- Keeps the inner rings of two wheel bearings apart while an axle nut clamps them.
- The bearings are 20 × 47 × 14 mm. Their facing sides are 44 mm apart; take the middle between them as datum. The inner rings measure about 28.6 mm outside.
- It lies in a through bore of 46.98 mm. Circlips stand in that bore just inside each bearing and reach inward to about 36 mm diameter.
- A 19.98 mm axle with a 1.5 mm end chamfer is pushed through last, blind, when bearings and seals are already in. It must find its way through this part without help.
- Clamp force: 30 kN along the axis.
- Greased and sealed in; zero maintenance.
- Needed: 2,400 a year.

Two jobs meet here: a strut for 30 kN, and a guide for an axle that comes in blind.

As a strut it is a tube 44 mm long, 28 mm outside and 20.5 mm inside. The inner rings' bore edges are rounded by about 1 mm, so they touch its end faces only from 22 mm diameter outward. Less the chamfer, that leaves π × (13.5² − 11²) = 192 mm², which carry 156 MPa. S235 takes that. The outside stays within the inner ring, so it can't rub the seal or the outer ring.

A plain tube would drop at least 4 mm, onto the circlips, and block the axle. So a collar of 44.5 mm, 8 mm wide, stands round the middle. It lets the spacer sag by only 1.24 mm. The bore's edge is then 9.0 mm from the axis at its nearest, and the axle's nose has a radius of 8.5 mm: it enters and lifts the spacer true. At the middle, the collar is well clear of the circlips.

It is turned from bar, from each end up to the collar, and zinc-plated.

The part in CadQuery (millimetres):

```python
"""Bearing spacer."""

import cadquery as cq

WHEEL_BEARING_Z = 22
SPACER_D = 28
SPACER_COLLAR = (44.5, 8)  # it keeps the spacer within reach of the axle's chamfer
AXLE_D = 20

SPACER_L = 2 * WHEEL_BEARING_Z
SPACER_BORE = AXLE_D + 0.5

bore, r, end, collar, half = SPACER_BORE / 2, SPACER_D / 2, SPACER_L / 2, SPACER_COLLAR[0] / 2, SPACER_COLLAR[1] / 2
side = [(bore, end), (r - 0.5, end), (r, end - 0.5), (r, half), (collar - 0.5, half), (collar, half - 0.5)]
spacer = (
    cq.Workplane("XZ")
    .polyline([*side, *((x, -z) for x, z in side[::-1])])
    .close()
    .revolve(360, (0, 0, 0), (0, 1, 0))
)

result = spacer
```
